A patrol robot's 7.5 kg battery must slide out rearward for service, and its carrier should also close the compartment; 50 a year. Take the compartment's floor and its rear frame as datum. The pack is 210 long, 186 wide and 124 high, with two M5 threads in its rear end, 120 apart and 61 above its underside. Its lower edges are bevelled by 2.5, and the screws in its rear end also hold a handle, outside the carrier. The compartment is 244 deep. Its frame leaves 198 mm between the posts, which hold M4 nuts 214 apart, at heights 20 and 122; a cowl is screwed on over the same nuts. The robot's base plate lies 146 above the floor, but behind the frame, more than 70 from the middle, thicker pads hang down to 136. There the guards on the rear wheels' legs stand 230 apart while the wheels point straight ahead; steered crosswise, the tyres bar the way. The bay gets splashed and drains.

Floor and door can be one folded piece, so I cut it from 2 mm aluminium 5052, bend it and powder coat it. At 50 a year this needs no tooling.

The floor is 192 wide: 3 mm more than the pack on each side, and 3 less than the posts allow. Its front end rises 5 mm over 12, so that it rides on to the compartment's floor when the pack is pushed back in, instead of butting against the edge.

The upright end widens to 226 above the floor's bend and overlaps the posts, with four holes for the M4 screws. Drawn out along the middle, it passes the leg guards with 2 mm to spare on each side, so the rear wheels must be set straight ahead before the pack comes out. The floor's 3 mm of play between the posts is more than that, so the door can catch on a guard; the handle then guides it back to the middle. Two more holes take the pack's M5 screws, so that pulling the door pulls the pack. The door stops 1 mm under the base plate. Its upper corners are cut down to 134.5 beyond 67 mm from the middle, which lets them pass 1.5 mm below the pads on the way out. With the door shut, this leaves a gap 46 wide and 11.5 high under the base plate at each corner; splashes that enter there drain with the rest.

CAD program (build123d, mm):

```python
"""Battery tray. Slides out rearward on the compartment's floor; its upright end is the door, whose corners pass under the base plate's pads.
Its tip is turned up to ride on to the floor. x runs forward from the robot's middle and z up from the ground:
the compartment's floor lies at z = 152, and the rear face of its frame at x = -122."""

from build123d import *

CLEAR = {3: 3.4, 4: 4.5, 5: 5.5, 6: 6.6}  # clearance holes, ISO 273
PLATE_Z = 298
PLATE_T = 10
PLATE_TOP = PLATE_Z + PLATE_T
PAD_Z = PLATE_Z - PLATE_T
PAD_INNER = 70
SHEET_T, SHEET_R = 2, 2
BELLY_X = 122
BELLY_Y = 130
BELLY_Z = 150
DOOR_HALF, DOOR_SCREWS = 113, [(y, z) for y in (-107, 107) for z in (172, 274)]
BATTERY, BATTERY_SCREWS = (210, 186, 124), [(-60, 215), (60, 215)]
TRAY_TIP = (12, 5)
TOP, SIDE, END = Plane.XY, Plane.XZ, Plane.YZ


def outline(corners, plane=TOP):
    """A face through corners (x, y), or (x, y, radius) where they are rounded."""
    with BuildSketch(plane) as sketch:
        Polygon(*[c[:2] for c in corners], align=None)
        for x, y, radius in (c for c in corners if len(c) > 2 and c[2]):
            fillet(sketch.vertices().sort_by_distance((x, y, 0))[0], radius)
    return sketch.sketch


def rectangle(x0, x1, y0, y1, radius=0):
    return [(x0, y0, radius), (x1, y0, radius), (x1, y1, radius), (x0, y1, radius)]


def strip(line, thickness, radius):
    """The corners of a bent strip that lies to the left of a line; radius is the inside one."""
    points = [Vector(*p) for p in line]
    normals = [(b - a).normalized().rotate(Axis.Z, 90) for a, b in zip(points, points[1:])]
    near, far = [], []
    for point, before, after in zip(points, normals[:1] + normals, normals + normals[-1:]):
        other, turn = point + (before + after) * (thickness / (1 + before.dot(after))), before.cross(after).Z
        radii = (0, 0) if abs(turn) < 1e-6 else (radius + thickness, radius) if turn > 0 else (radius, radius + thickness)
        near.append((point.X, point.Y, radii[0]))
        far.append((other.X, other.Y, radii[1]))
    return near + far[::-1]


def prism(corners, start, end, plane=TOP, mode=Mode.ADD):
    return extrude(outline(corners, plane.offset(start)), amount=end - start, dir=plane.z_dir, mode=mode)


def pocket(corners, start, end, plane=TOP):
    prism(corners, start, end, plane, Mode.SUBTRACT)


def bosses(places, d, start, end, plane=TOP, mode=Mode.ADD):
    with Locations(*[plane.location * Pos(x, y, (start + end) / 2) for x, y in places]):
        Cylinder(d / 2, abs(end - start), mode=mode)


def holes(places, d, start, end, plane=TOP):
    bosses(places, d, start, end, plane, Mode.SUBTRACT)


floor, door, half, tip = BELLY_Z + SHEET_T, -BELLY_X - SHEET_T, BATTERY[1] / 2 + 3, BATTERY[0] - BELLY_X + 2
section = [(door, PLATE_Z - 1), (door, floor), (tip, floor), (tip + TRAY_TIP[0], floor + TRAY_TIP[1])]
with BuildPart() as tray:
    prism(strip(section, SHEET_T, SHEET_R), -half, half, SIDE)
    prism(rectangle(-DOOR_HALF, DOOR_HALF, floor + 8, PLATE_Z - 1), door, -BELLY_X, END)
    for side in (-1, 1):
        pocket(rectangle(side * (PAD_INNER - 3), side * BELLY_Y, PAD_Z - 1.5, PLATE_TOP, 3), door, -BELLY_X, END)
    holes(DOOR_SCREWS, CLEAR[4], door, -BELLY_X, END)
    holes(BATTERY_SCREWS, CLEAR[5], door, -BELLY_X, END)

result = tray.part
```
